30,000 a year of the link that makes a garden cart's two front wheels steer together. Datum: midway between its two end pivots, which are 278.6 mm apart, on the wheels' steering arms. A third pivot in the middle belongs to the lever that the handle turns; it pushes the link left and right.

All three pivots are fixed steel bushes, 12 mm outside and 5 mm long between a steel face and a washer. The link must turn freely on them. Because the lever swings on its own arc, the middle bush wanders between 1 and 3.3 mm ahead of the line through the end pivots. If a wheel is jammed, the lever pushes with up to 2.7 kN. Mud gets everywhere.

A flat strip of 4 mm S235 leaves 1 mm of play on the 5 mm bushes, so the nuts can be tight while the link stays free. It is pierced and blanked in one stroke and powder coated.

The end holes are 12.5 mm for the 12 mm bushes. The middle hole is a slot of the same width, 16.5 mm long across the bar. It lets the lever's bush wander fore and aft while still driving the link sideways.

That slot sets the width. The bar is 34 mm wide, which leaves 17.5 × 4 mm beside the slot, and 2.7 kN gives 39 MPa there. In compression, the 139 mm between pivots would buckle only at about 19 kN. The ends are rounded, so no corner sweeps out as the link swings.

The part in OpenSCAD (millimetres):

```openscad
// Tie bar. The lever's pin works in the slot.

$fn = 96;

SIDES = [-1, 1];
LINK_T = 4;
BUSH_HOLE = 12.5;
ARCH_T = 6;
ARCH_Y = 180;
SLEEVE_D = 28;
KINGPIN_Y = ARCH_Y - ARCH_T - SLEEVE_D / 2;
ARM_L = 80;
ARM_SPLAY = 15;
TIE_W = 34;
TIE_SLOT_X = 2;
TIE_SLOT_TRAVEL = 4;
TIE_Y = KINGPIN_Y - ARM_L * sin(ARM_SPLAY);

TIE_HOLES = [for (s = SIDES) [0, s * TIE_Y]];

module rounded_rect(size, r) {
    offset(r = r)
        offset(delta = -r)
            square(size, center = true);
}

module slot(travel, d) {
    hull()
        for (s = SIDES)
            translate([s * travel / 2, 0])
                circle(d = d);
}

linear_extrude(height = LINK_T)
    difference() {
        rounded_rect([TIE_W, 2 * TIE_Y + TIE_W], TIE_W / 2 - 1);
        for (p = TIE_HOLES)
            translate(p)
                circle(d = BUSH_HOLE);
        translate([TIE_SLOT_X, 0])
            slot(TIE_SLOT_TRAVEL, BUSH_HOLE);
    }
```
